This part connects a 20 mm motor shaft to the thin steel bellows of a backlash-free coupling. Measure from its outer end face, along the shaft axis.

- Shaft: 20 mm h6, passing right through, with a 6 x 6 parallel key to DIN 6885-1.
- Bellows: a cuff 35 mm outside and 34 mm inside, with inward ridges reaching 33 mm diameter. It occupies 15.55 to 18.55 mm from the datum and is bonded with epoxy on both faces. The first fold stands 0.5 mm beyond.
- Grip: 14 N·m by friction alone; 28 N·m peak, where the key may help.
- One ISO 4762 M4 x 16 screw, class 12.9, at 4.6 N·m, reached from the side. Gripping must not distort the bonded joint.
- Swing within 43 mm diameter; mass under 45 g.
- Dry indoor use, -20 to 80 °C.
- 2,000 a year.

Gripping the shaft must not disturb the glued cuff, so I split the hub's work along its length. The outer 12.7 mm forms two jaws, parted by a 1.2 mm slit. A 0.8 mm cross slit frees them from the ring behind, except for a bridge opposite the screw that carries the torque.

The ring has a groove 35.1 / 32.9 mm across and 3 mm deep. It centres the cuff and leaves 0.05 mm for epoxy outside it and inside its ridges.

The screw lies 13.1 mm off the axis, just outside the bore. Its counterbore has a 1 mm corner fillet, which leaves 0.9 mm of wall to the bore where a sharp corner would leave under 0.5.

Steel would weigh about 100 g. 7075-T6 aluminium meets the mass limit and has the strength for the highly stressed bridge. The hub is turned from bar at 38 mm diameter, then milled, broached before slitting, drilled, tapped and sawn.

CAD program (CadQuery, mm):

```python
"""Hub 20."""

from math import radians, tan
import cadquery as cq

LENGTH = 58.8
OUTER_D = 38
OUTER_R = OUTER_D / 2
FOLDS = 7  # roots
FOLD_PITCH = 3.1
BELLOWS_L = FOLDS * FOLD_PITCH  # between the hubs
PLIES, PLY = 5, 0.1
WALL = PLIES * PLY
CUFF_D = 35
CUFF_L = 3
FLUTE_DEPTH = 0.5
BOND_LINE = 0.05  # outside the cuff and inside its flutes
HUB_L = (LENGTH - BELLOWS_L) / 2
FACE_CHAMFER = 0.7
BACK_CHAMFER = 0.7
BACK_CHAMFER_DROP = BACK_CHAMFER * tan(radians(30))
GROOVE_OD = CUFF_D + 2 * BOND_LINE  # the groove centres the cuff, which stands on its floor in epoxy
GROOVE_ID = CUFF_D - 2 * (WALL + FLUTE_DEPTH + BOND_LINE)
GROOVE_CHAMFER = 0.3  # leads the cuff in and takes spare epoxy, so that the end flank stays free
EDGE_BREAK = 0.2
LARGE_BORE = 20
SMALL_BORE = 13
BORE_CHAMFER = 0.5
KEYWAYS = {LARGE_BORE: (6, 2.8), SMALL_BORE: (5, 2.3)}  # DIN 6885-1: width, depth in the hub
JAW_W = 12.7
SLIT_W = 1.2
SAW_D = 63  # the lengthwise slit runs out in the saw's arc
SAW_SHORT = 4  # that arc starts so far outside the bore
BACK_SLIT_DEPTH = 1  # shallow beyond the bore, where the web carries the pull of the jaws
CROSS_SLIT_W = 0.8
SLIT_DEPTH = JAW_W + CROSS_SLIT_W / 2  # the slits overlap, so that no skin ties the jaws at the screw
BRIDGE_Y = -8  # floor of the cross slit
SCREW_Y = 13.1
SCREW_Z = JAW_W / 2
SEAT_X = 6.2  # floor of the counterbore; the edge of the head stands 0.3 proud of the hub
COUNTERBORE_D = 9.3  # its flat floor takes the head wherever the shank lies in its hole
COUNTERBORE_FILLET = 1
CLEARANCE_D = 4.3  # ISO 273 fine
SCREW_D = 4
SCREW_SEAT = cq.Plane(origin=(SEAT_X, SCREW_Y, SCREW_Z), xDir=(0, 1, 0), normal=(1, 0, 0))
bore = LARGE_BORE

key_w, key_depth = KEYWAYS[bore]

# Body
hub = (
    cq.Workplane("XZ")
    .polyline(
        [
            (0, 0),
            (OUTER_R - FACE_CHAMFER, 0),
            (OUTER_R, FACE_CHAMFER),
            (OUTER_R, HUB_L - BACK_CHAMFER),
            (OUTER_R - BACK_CHAMFER_DROP, HUB_L),
            (0, HUB_L),
        ]
    )
    .close()
    .revolve(360, (0, 0), (0, 1))
)

# Ring groove for the cuff of the bellows
groove = (
    cq.Workplane("XY", origin=(0, 0, HUB_L))
    .circle(GROOVE_OD / 2)
    .circle(GROOVE_ID / 2)
    .extrude(-CUFF_L)
)
hub = (
    hub.cut(groove)
    .edges(">Z")
    .filter(lambda e: e.radius() < GROOVE_OD / 2 + GROOVE_CHAMFER)
    .chamfer(GROOVE_CHAMFER)
)

# Bore and keyway
hub = (
    hub.faces("<Z")
    .workplane(origin=(0, 0, 0))
    .cskHole(bore, bore + 2 * BORE_CHAMFER, 90)
    .edges(">Z")
    .filter(lambda e: e.radius() < bore / 2 + EDGE_BREAK)
    .chamfer(EDGE_BREAK)
)
hub = hub.cut(
    cq.Workplane("XY").box(bore / 2 + key_depth, key_w, HUB_L, centered=(False, True, False))
)

# Counterbore and clearance hole in one jaw, thread through the other
counterbore = (
    cq.Workplane(SCREW_SEAT)
    .circle(COUNTERBORE_D / 2)
    .extrude(OUTER_R)
    .faces("<X")
    .edges()
    .fillet(COUNTERBORE_FILLET)
)
clearance = cq.Workplane(SCREW_SEAT).circle(CLEARANCE_D / 2).extrude(-SEAT_X)
thread = cq.Workplane(SCREW_SEAT).circle(SCREW_D / 2).extrude(-OUTER_D)
hub = hub.cut(counterbore).cut(clearance).cut(thread)

# Lengthwise slit between the jaws, cross slit behind them
saw_slit = (
    cq.Workplane("YZ", origin=(0, bore / 2 + SAW_SHORT + OUTER_R, SLIT_DEPTH - SAW_D / 2))
    .slot2D(OUTER_D + SAW_D, SAW_D)
    .extrude(SLIT_W / 2, both=True)
)
back_slit = cq.Workplane("XY").box(SLIT_W, 2 * OUTER_D, 2 * BACK_SLIT_DEPTH)
cross_slit = cq.Workplane("XY", origin=(0, BRIDGE_Y, JAW_W)).box(
    2 * OUTER_D, OUTER_D, CROSS_SLIT_W, centered=(True, False, False)
)
hub = hub.cut(saw_slit).cut(back_slit).cut(cross_slit)

result = hub
```
